When a large circuit breaker is cranked into its cell, a swinging fork on each side pulls against a fixed pin. Please design that pin.

It belongs to the cell's side wall, a 4 mm steel sheet with a 12 mm hole, and stays there for good. The fork is 8 mm thick. It runs between 2 and 10 mm from the wall's inner face, and its slot is 16.4 mm wide. The slot slides along the pin as the fork turns through 65°.

The two pins of a cell share a peak of 5 kN, but allow for one taking it all. The wall is powder-coated after the pin is in. Grease is allowed, and movements are few. There are four pins in a lineup, so 480 a year.

The pin is a short cantilever. I turn it from S235 bar, which welds well to the wall.

An 11.9 mm spigot, 4 mm long, fills the wall's thickness and is welded in the 12 mm hole. The body is 16 mm in diameter, so its shoulder seats on the wall and sets the pin square. In the fork's slot it has 0.4 mm of play when bare, and still 0.24 mm under a powder coat 0.08 mm thick.

The body stands 10 mm out from the wall, level with the fork's far face. A 0.5 mm chamfer breaks the end, so 7.5 of the fork's 8 mm bear on it.

With 5 kN on one pin, the load acts 6 mm from the wall. That is 30 N m on the spigot's section modulus of 165 mm³, or 182 MPa. Mild steel yields at 235 MPa, so even this case holds, though with little to spare.

The part in FreeCAD (millimetres):

```python
"""Main racking pin. It points along z into the cell: z = 0 is the wall's outer face, z = 4 its inner face."""

import FreeCAD as App
import Part
from FreeCAD import Vector

WIDE = 762
FRAME_T = 4
POST_W = 25
POST_IN = FRAME_T + POST_W
MAIN = dict(width=WIDE, barrier_t=4, fork_x=338)  # 3200 A, charged by motor
RACK_PIN_D = 16


def turned(profile):
    """A body of revolution about z; profile: (radius, z) from one end of the axis to the other."""
    points = [(0, profile[0][1]), *profile, (0, profile[-1][1])]
    points.append(points[0])
    outline = Part.makePolygon([Vector(x, 0, z) for x, z in points])
    return Part.Face(outline).revolve(Vector(0, 0, 0), Vector(0, 0, 1), 360)


size = MAIN
t = size["barrier_t"]

length, r = size["width"] / 2 - POST_IN - size["fork_x"], RACK_PIN_D / 2
pin = turned([(5.95, 0), (5.95, t), (r, t), (r, length - 0.5), (r - 0.5, length)])

result = pin
Part.show(result)
```
